- Fixes a toothed drive belt to the slide that it pulls.
- Datum: belt's centre line on the slide's flat face.
- Belt: 9 mm wide, 2 mm pitch, about 1 mm thick. Its back lies on the face, its teeth look outward.
- Slide: M3 threads, 7 mm deep, 8 mm to either side of the centre line.
- The belt's return run passes 18.6 mm away, teeth to teeth, and must not be touched.
- Pull: up to 124 N in either direction, without slip.
- Mechanics release it to change a belt.
- Three axes use it on each machine: 450 a year.

A flat plate is enough. With a friction of 0.2 on both sides of the belt, 124 N needs 124/(2 × 0.2) = 310 N of squeeze, or 155 N from each M3 screw.

The plate is 16 x 25 mm, so it presses on eight teeth. Its 3.4 mm holes stand 16 mm apart and leave 1.8 mm to the belt's edges. At 3 mm thick, the plate bends between its screws to 0.89 N·m over 24 mm³, which is 37 MPa at that squeeze. With low screw heads it takes under 5 mm of the 18.6 mm to the return run.

Aluminium sheet, laser cut, needs no tool, and tumbling takes off the edges that could cut the belt.

The part in CadQuery (millimetres):

```python
"""Belt clamp. x runs along the belt; z = 0 is the plate's face on the belt's teeth, about 1 mm (the belt) off the slide's face."""

import cadquery as cq

CLAMP_T = 3
CLAMP_SCREW = 8
CLEARANCE = {3: 3.4, 4: 4.5, 5: 5.5, 6: 6.6, 8: 9}
BOTH = (-1, 1)


def make_belt_clamp():
    return (
        cq.Workplane("XY")
        .rect(16, 2 * (CLAMP_SCREW + 4.5))
        .extrude(CLAMP_T)
        .edges("|Z")
        .fillet(2)
        .faces(">Z")
        .workplane(origin=(0, 0, CLAMP_T))
        .pushPoints([(0, s * CLAMP_SCREW) for s in BOTH])
        .hole(CLEARANCE[3])
    )


result = make_belt_clamp()
```
